- Covers the batteries and radios on top of a flying wing and fairs them into the airflow.
- Datum: centreline, trailing edge and chord plane, in mm.
- It is bonded to the wing's upper skin, and ahead of the wing meets a lower shell at the chord plane.
- Inside: a round battery with its top 63 up, from 234 to 330 ahead; two packs out to 110 each side, 38 high, their long outer edges rounded to a radius of 11, from 212 to 360 ahead.
- Two plywood uprights, 3 thick, pass through the top 70.5 each side, from 314 to 336 ahead.
- A propeller hub 27 across turns on the chord plane, from 460 to 471 ahead. Its two blades can fold back until they rest against the shells.
- Packs of 58 × 148 × 41 go in from above. The opening gets a separate 1.2 thick cover, which must lie no higher than the shell.
- Air pressure about 0.7 kPa; sun and rain.
- 300 a year.

At 300 a year a large thin cover calls for one simple tool. The shell is thermoformed in ASA, which stands sun, then trimmed and painted. The wall is 1.2 mm; the sheet starts thicker, as it thins over the shoulders.

The dome is 70 mm high and 247 wide at its foot. Its cross-section is fuller than an ellipse, to clear the packs, and leans slightly inward so that it leaves the tool. A narrow flange round the foot gives the bond its width.

The opening is 329 by 106 mm, so a pack passes lengthwise. Round it lies a land 1.8 mm below the surface, which takes the cover with 0.6 mm to spare. The land's flank slopes outward, again for release.

At the nose a short cone surrounds the hub with about 1.7 mm of air. Slots 3.8 mm wide pass the uprights.

The part in FreeCAD (millimetres):

```python
"""Pod shell."""

import math

import FreeCAD as App
import Part
from FreeCAD import Vector

HANDS = (1, -1)  # left wing, right wing
PLY = 3
GLUE = 0.1
SKIN = 0.5
EDGE, RAMP = 0.25, 0.06
UPPER = [(0, 0), (0.006, 0.011), (0.025, 0.024), (0.06, 0.037), (0.12, 0.051), (0.2, 0.061), (0.3, 0.064), (0.45, 0.056), (0.6, 0.038), (0.73, 0.02), (0.84, 0.16 * RAMP)]
CENTRE = 130
CHORD = 371
POD_WALL, POD_MIDDLE, NOSE_Y, NOSE_R, CONE_Y, CONE_R = 1.2, -290, -463, 16.5, -444, 26
POD_HIGH, POD_FULL, POD_LEAN = 70, 2.8, 0.03
POD_FOOT = [(0, -92), (25, -94.5), (45, -100.5), (67, -113), (90, -137), (106, -165), (117.5, -202), (123, -250), (123.5, -300), (122, -345), (114.5, -374), (104, -396), (91, -419), (75, -437.5), (55, -448.5), (30, -453), (0, -454)]
FLANGE_TAIL = [(0, -87.5), (25, -90), (44, -95.5), (69, -109.5), (93.5, -135), (109, -163), (120, -200), (125.5, -250), (126.5, -300)]
FLANGE_STEP = (126.5, -377)
FLANGE_NOSE = [(120, -378), (114.5, -385.5), (105, -405.5), (95, -423.5), (80, -441), (60, -452.5), (40, -457.5), (22, -459.5)]
HATCH = [(0, -111.5), (16, -113.5), (30, -122.5), (41.5, -147), (48.5, -198), (52.5, -265), (53, -330), (52, -375), (48.5, -402), (42, -421), (28, -434.5), (0, -440.5)]
LAND, RECESS, RIM_POINTS = 4.5, 1.8, 96
TAB_X = 70.5
TAB_SLOT = (-338.5, -307)


def both_sides(half):
    """A closed outline from its half at +x."""
    return [*half, *((-x, y) for x, y in reversed(half) if x)]


def clamped_spline(points, start, end, steps):
    """A smooth cubic through points at the parameters steps, with its derivatives given at both ends."""
    gaps = [b - a for a, b in zip(steps, steps[1:])]
    chords = [b - a for a, b in zip(points, points[1:])]
    slopes = [start, *(Vector(0, 0, 0) for _ in points[2:]), end]
    for _ in range(60):
        for i in range(1, len(points) - 1):
            g, h = gaps[i - 1], gaps[i]
            pull = chords[i - 1] * (3 * h / g) + chords[i] * (3 * g / h)
            slopes[i] = (pull - slopes[i - 1] * h - slopes[i + 1] * g) * (0.5 / (g + h))
    poles = [points[0]]
    for i, g in enumerate(gaps):
        poles += [points[i] + slopes[i] * (g / 3), points[i + 1] - slopes[i + 1] * (g / 3)]
    poles.append(points[-1])
    curve = Part.BSplineCurve()
    curve.buildFromPolesMultsKnots(poles, [4] + [2] * (len(points) - 2) + [4], steps, False, 3)
    return curve


def foil(x, nose, tail, inset):
    """Half a section at x, above the chord plane, inset from the outer face."""
    chord, out = nose - tail - 2 * SKIN, SKIN - inset
    points = [Vector(x, SKIN - nose + s * chord, h * chord + EDGE * min(1, 8 * s)) for s, h in UPPER]
    steps, rise, aft = [math.sqrt(s) for s, _ in UPPER], Vector(0, 0, 1), Vector(0, 1, -RAMP).normalize()
    ways = [rise, *((b - a).normalize() + (c - b).normalize() for a, b, c in zip(points, points[1:], points[2:])), aft]
    points = [p + Vector(0, -w.z, w.y).normalize() * out for p, w in zip(points, ways)]
    curve = clamped_spline(points, rise * (points[1].z / steps[1]), aft * (2 * steps[-1] * chord), steps)
    end = -tail - max(inset, 0)
    corners = [points[-1], points[-1] + aft * ((end - points[-1].y) / aft.y), Vector(x, end, 0), points[0]]
    return Part.Wire([curve.toShape(), *(Part.makeLine(a, b) for a, b in zip(corners, corners[1:]))])


def centre_body(inset):
    return Part.Face(foil(-CENTRE, CHORD, 0, inset)).extrude(Vector(2 * CENTRE, 0, 0))


def inset_points(half, inset):
    points = [Vector(x, y, 0) for x, y in both_sides(half)]
    ways = [(b - a).normalize() + (c - b).normalize() for a, b, c in zip([points[-1], *points], points, [*points[1:], points[0]])]
    return [p + Vector(w.y, -w.x, 0).normalize() * inset for p, w in zip(points, ways)]


def oval(half, inset=0.0, share=1.0, z=0.0):
    """A smooth closed line through a half outline: inset, then drawn in toward the pod's middle by the share."""
    plain, steps = inset_points(half, 0), [0.0]
    for a, b in zip(plain, [*plain[1:], plain[0]]):
        steps.append(steps[-1] + (b - a).Length)
    drawn = [Vector(p.x * share, POD_MIDDLE + (p.y - POD_MIDDLE) * share, z) for p in inset_points(half, inset)]
    curve = Part.BSplineCurve()
    curve.interpolate(Points=drawn, PeriodicFlag=True, Parameters=steps)
    return curve


def in_arcs(curve, count=12):
    """A closed line as a chain of equal arcs."""
    edge = curve.toShape()
    cuts = [edge.getParameterByLength(edge.Length * k / count) for k in range(count)] + [edge.LastParameter]
    return Part.Wire([curve.toShape(a, b) for a, b in zip(cuts, cuts[1:])])


def dome(inset):
    """The pod above the chord plane, lofted through level rings."""
    rings = []
    for degrees in range(0, 82, 9):
        c, s = math.cos(math.radians(degrees)), math.sin(math.radians(degrees))
        r = (c ** POD_FULL + s ** POD_FULL) ** (-1 / POD_FULL)
        share = r * c * (1 - POD_LEAN * r * s)
        rings.append(Part.Wire([oval(POD_FOOT, inset, share, (POD_HIGH - inset) * r * s).toShape()]))
    return Part.makeLoft(rings, True, False, False, 8)


def nose_cone(inset):
    """Half the cone round the shaft; it runs on past the nose."""
    slope = (CONE_R - NOSE_R) / (CONE_Y - NOSE_Y)
    thin = inset * math.hypot(1, slope)
    outline = [(0, CONE_Y + inset), (CONE_R - thin + slope * inset, CONE_Y + inset), (NOSE_R - thin - slope * (4 + inset), NOSE_Y - 4 - inset), (0, NOSE_Y - 4 - inset)]
    face = Part.Face(Part.makePolygon([Vector(x, y, 0) for x, y in [*outline, outline[0]]]))
    return face.revolve(Vector(0, 0, 0), Vector(0, -1, 0), 180)


def above(surface, x, y):
    """The point of the dome's surface above (x, y) and its outward normal."""
    z = POD_HIGH
    for _ in range(25):
        u, v = surface.parameter(Vector(x, y, z))
        p, n = surface.value(u, v), surface.normal(u, v)
        last, z = z, p.z - (n.x * (x - p.x) + n.y * (y - p.y)) / n.z
        if abs(z - last) < 1e-6:
            break
    return Vector(x, y, z), n if n.z > 0 else n * -1


def hatch_rim(out):
    """Points and normals on the dome, round the hatch from its left side and out beyond its edge."""
    surface = [f.Surface for f in dome(0).Faces if isinstance(f.Surface, Part.BSplineSurface)][0]
    line = oval(HATCH, -out)
    places = [line.value(line.LastParameter * ((k / RIM_POINTS + 0.25) % 1)) for k in range(RIM_POINTS)]
    return [above(surface, p.x, p.y) for p in places]


def recess_cutter(inset):
    """The hatch's seat: its flank slopes from the land up to the dome."""
    foot = [p + n * (-1.5 * RECESS - inset) for p, n in hatch_rim(LAND - 0.8 + inset / 2)]
    brim = [p + n * (0.5 * RECESS - inset) for p, n in hatch_rim(LAND + 2 + inset / 2)]
    rings = [[Vector(p.x, p.y, 5) for p in foot], foot, brim, [Vector(p.x, p.y, POD_HIGH + 10) for p in brim]]
    wires = []
    for ring in rings:
        curve = Part.BSplineCurve()
        curve.interpolate(Points=ring, PeriodicFlag=True, Parameters=[float(k) for k in range(RIM_POINTS + 1)])
        wires.append(in_arcs(curve))
    return Part.makeLoft(wires, True, True)


def pod_body(inset):
    """Dome, nose cone and the saddle over the wing, inset from the shell's outer face."""
    body = dome(inset).cut(recess_cutter(inset))
    body = body.fuse(dome(0.9 * inset + RECESS))  # the land is drawn thinner
    body = body.fuse(nose_cone(inset))
    return body.fuse(centre_body(inset - POD_WALL - GLUE))


def flange_outline():
    tails, edges = [], []
    for hand in HANDS:
        tail = Part.BSplineCurve()
        tail.interpolate(Points=[Vector(hand * x, y, 0) for x, y in FLANGE_TAIL], InitialTangent=Vector(hand, 0, 0), FinalTangent=Vector(0, -1, 0))
        tails.append(tail)
        step = [Vector(hand * x, y, 0) for x, y in (FLANGE_TAIL[-1], FLANGE_STEP, FLANGE_NOSE[0])]
        edges += Part.makePolygon(step).Edges
        nose = Part.BSplineCurve()
        nose.interpolate(Points=[Vector(hand * x, y, 0) for x, y in FLANGE_NOSE])
        edges.append(nose.toShape())
        x, y = FLANGE_NOSE[-1]
        edges.append(Part.makeLine(Vector(hand * x, y, 0), Vector(hand * (NOSE_R + 1), NOSE_Y, 0)))
    tails[0].join(tails[1])
    edges.append(tails[0].toShape())
    edges.append(Part.makeLine(Vector(NOSE_R + 1, NOSE_Y, 0), Vector(-NOSE_R - 1, NOSE_Y, 0)))
    return Part.Face(Part.Wire(Part.sortEdges(edges)[0]))


def slot(x, ys, width):
    """A slot along y from its limits."""
    r = width / 2
    low, high = ys[0] + r, ys[1] - r
    sides = [
        Part.LineSegment(Vector(x + r, low, 0), Vector(x + r, high, 0)),
        Part.Arc(Vector(x + r, high, 0), Vector(x, ys[1], 0), Vector(x - r, high, 0)),
        Part.LineSegment(Vector(x - r, high, 0), Vector(x - r, low, 0)),
        Part.Arc(Vector(x - r, low, 0), Vector(x, ys[0], 0), Vector(x + r, low, 0)),
    ]
    return Part.Face(Part.Wire([s.toShape() for s in sides]))


def pod_openings():
    hatch = oval(HATCH)
    hatch.setOrigin(6)  # its seam lies on the flank, clear of the dome's seam
    return [Part.Face(Part.Wire([hatch.toShape()])), *(slot(hand * TAB_X, TAB_SLOT, PLY + 0.8) for hand in HANDS)]


piece = pod_body(0)
piece = piece.fuse(Part.makeBox(2 * CENTRE, POD_MIDDLE - NOSE_Y + 2, POD_WALL, Vector(-CENTRE, NOSE_Y - 2, 0)))
piece = piece.common(flange_outline().extrude(Vector(0, 0, POD_HIGH + 10)))
piece = piece.cut(pod_body(POD_WALL))
for opening in pod_openings():
    piece = piece.cut(opening.translated(Vector(0, 0, 26)).extrude(Vector(0, 0, POD_HIGH)))

result = piece.removeSplitter()
Part.show(result)
```
